- Holds the optics that widen a laser beam from 0.85 to 6 mm and set its polarisation.
- Datum: the laser mount's front face, on the beam axis.
- Mount: 20 mm bore, three M3 threads on a 31 mm circle. The barrel must shift about 0.5 mm to centre on the beam.
- First lens: 6 mm across, 3 mm thick, f -6 mm, at 0 to 3 mm. It is shifted up to 0.2 mm to point the beam, then cemented.
- Three optic holders, 15.94 mm across and 10 mm long, start at 28, 39 and 50 mm; the first carries an f 40 mm lens. Each is slid and turned by a pin in one of twelve 1.5 mm holes round it, 2 mm from its rear end, then locked.
- Room: 40 mm round the axis, 64 mm forward.
- Holders and optics weigh 10 g: 1 N in a 10 g bump.
- Stray reflections must be kept low.
- 2,000 a year.

Every seat has to lie on one axis, which suits turning. The barrel is 6061-T6, 22 mm across and 62 mm long, anodised black against reflections.

- **Flange:** 38 mm across, with 4 mm holes that let it move 0.5 mm under its M3 screws.
- **First lens:** a 6.4 mm seat gives the 6 mm lens 0.2 mm each way, which steers the beam by about 0.2 / 40 = 5 mrad. A 4 mm stop beyond it passes the narrow beam.
- **Holders:** they share a 16 mm bore from 25 mm to the front end. The 0.06 mm of play, 0.04 mm once barrel and holders are anodised, lets them slide and turn without much tilt.
- **Window:** one slot, 8 mm wide, reaches all three holders. It shows 60° of their rim and the pin holes are 30° apart, so one is always in reach.
- **Locking:** an M3 set screw at each holder's middle, square to the window. The 3 mm wall gives it six turns of thread.

CAD program (CadQuery, mm):

```python
"""Expander barrel."""

import math
import cadquery as cq

BARREL_D, BARREL_L, BARREL_WALL, BARREL_WAY, BARREL_STEP = 22, 62, 6, 10, 25
FLANGE_D, FLANGE_T, FLANGE_PCD, FLANGE_HOLE = 38, 3, 31, 4  # the wide holes let the barrel be centred on the beam
FLANGE_SCREWS = [(FLANGE_PCD / 2 * math.sin(math.tau * i / 3), FLANGE_PCD / 2 * math.cos(math.tau * i / 3)) for i in range(3)]
SMALL_LENS_T = 3
SMALL_SEAT = 6.4
SMALL_STOP = 4
CELL_SEAT = 16
CELL_L = 10
CELL_ZS = (28, 39, 50)
TOMMY_Z = 2
WINDOW_W, WINDOW_ZS = 8, (CELL_ZS[0] + TOMMY_Z, CELL_ZS[2] + TOMMY_Z)

barrel = (
    cq.Workplane("XY")
    .circle(BARREL_D / 2)
    .extrude(BARREL_L)
    .union(cq.Workplane("XY").circle(FLANGE_D / 2).extrude(FLANGE_T))
    .faces("<Z or >Z")
    .edges()
    .chamfer(0.5)
)

screw_holes = cq.Workplane("XY").pushPoints(FLANGE_SCREWS).circle(FLANGE_HOLE / 2).extrude(FLANGE_T)
small_stop = cq.Workplane("XY").circle(SMALL_STOP / 2).extrude(BARREL_L)
small_seat = cq.Workplane("XY").circle(SMALL_SEAT / 2).extrude(SMALL_LENS_T)
barrel = barrel.cut(screw_holes).cut(small_stop).cut(small_seat)

barrel = (
    barrel.faces(">Z")
    .workplane(origin=(0, 0, 0))
    .cboreHole(BARREL_WAY, CELL_SEAT, BARREL_L - BARREL_STEP, BARREL_L - BARREL_WALL)
    .faces(">Z")
    .edges(cq.selectors.RadiusNthSelector(0))
    .chamfer(0.5)
)

window = (
    cq.Workplane("XZ")
    .center(0, sum(WINDOW_ZS) / 2)
    .slot2D(WINDOW_ZS[1] - WINDOW_ZS[0] + WINDOW_W, WINDOW_W, 90)
    .extrude(-BARREL_D)
)
# M3 threads for the set screws; the setting pin's holes are in the holders
tommy_holes = (
    cq.Workplane("YZ")
    .pushPoints([(0, z + CELL_L / 2) for z in CELL_ZS])
    .circle(1.5)
    .extrude(BARREL_D)
)

result = barrel.cut(window).cut(tommy_holes)
```
